- Job: joins the sheet-steel front of a robot's base to two upright steel strips that locate it in its host.
- Datum: x from the middle, z from the base's underside. The back lies on the front panel.
- From the panel: M6 screws at x ±88, z 250 and 305. The panel's hatch, x ±58 and z 250 to 310, must stay open. Beside it four M3 pan heads, 5.6 mm across, stand on the panel's front at x ±65, z 258 and 302; a screwdriver must reach them.
- Strips: 35 mm wide, at x ±102.5, M6 screws at z 236 and 320. A 6 mm pin at z 273 passes through each and must sit tight here.
- A sheet cover, with M5 screws at x ±76, z 235 and 327, lies across this piece and the edge of the top plate. That plate starts at z 338 and ends 14 mm in front of the panel.
- Below z 212 the panel is needed for a window cover.
- Load: up to 0.8 kN push or pull at each strip.
- Indoors, visible; 40 a year.

The panel is too thin to hold pins or M6 threads, so this piece has to supply the depth. Its 14 mm thickness brings it flush with the top plate, which lets the cover lie flat. It also gives every thread and both pins the full 14 mm.

At 0.8 kN a strip, each of the two M6 screws takes 0.4 kN, which is little for that length of thread in aluminium. I mill the block from 6061-T6 plate, 240 mm wide and 120 mm high, from z 218 to 338.

An opening of 138 x 84 mm clears the hatch on all sides and the M3 heads by 1.2 mm, with 11 mm corner radii for the cutter. Columns 51 mm wide remain beside it and hold all the screws. The pin holes are reamed 0.02 mm under size for a press fit. The edges are tumbled before painting.

The model, in OpenSCAD:

```openscad
// Mounting block.

$fn = 96;

PRESS = 0.02;  // a pressed pin is this much over its bore
BOX_W = 240;
BOX_H = 350;
END_T = 12;
HALF_W = BOX_W / 2;
WALL_TOP = BOX_H - END_T;
BLOCK_T = 14;
BLOCK_Z = 218;
BLOCK_SCREW_X = 88;
BLOCK_SCREW_Z = [250, 305];
STRIP_X = 102.5;
STRIP_SCREW_Z = [236, 320];
STRIP_PIN_Z = 273;
COVER_SCREW_X = 76;
COVER_SCREW_Z = [235, 327];
HATCH_X = 58;
HATCH_Z = [250, 310];  // the panel's hatch, which must stay open

// A rectangle between limits.
module patch(us, vs, r = 0) {
    translate([us[0] + r, vs[0] + r])
        offset(r = r)
            square([us[1] - us[0] - 2 * r, vs[1] - vs[0] - 2 * r]);
}

// Holes at x to either side of the middle, at each height in zs.
module bores(x, zs, d) {
    for (u = [-x, x], v = zs)
        translate([u, v])
            circle(d = d);
}

// The profile is drawn in x and z, and extrudes to -y.
rotate([90, 0, 0])
    linear_extrude(BLOCK_T)
        difference() {
            patch([-HALF_W, HALF_W], [BLOCK_Z, WALL_TOP]);
            patch([-HATCH_X - 11, HATCH_X + 11], [HATCH_Z[0] - 12, HATCH_Z[1] + 12], 11);
            bores(BLOCK_SCREW_X, BLOCK_SCREW_Z, 6);
            bores(STRIP_X, STRIP_SCREW_Z, 6);
            bores(STRIP_X, [STRIP_PIN_Z], 6 - PRESS);
            bores(COVER_SCREW_X, COVER_SCREW_Z, 5);
        }
```
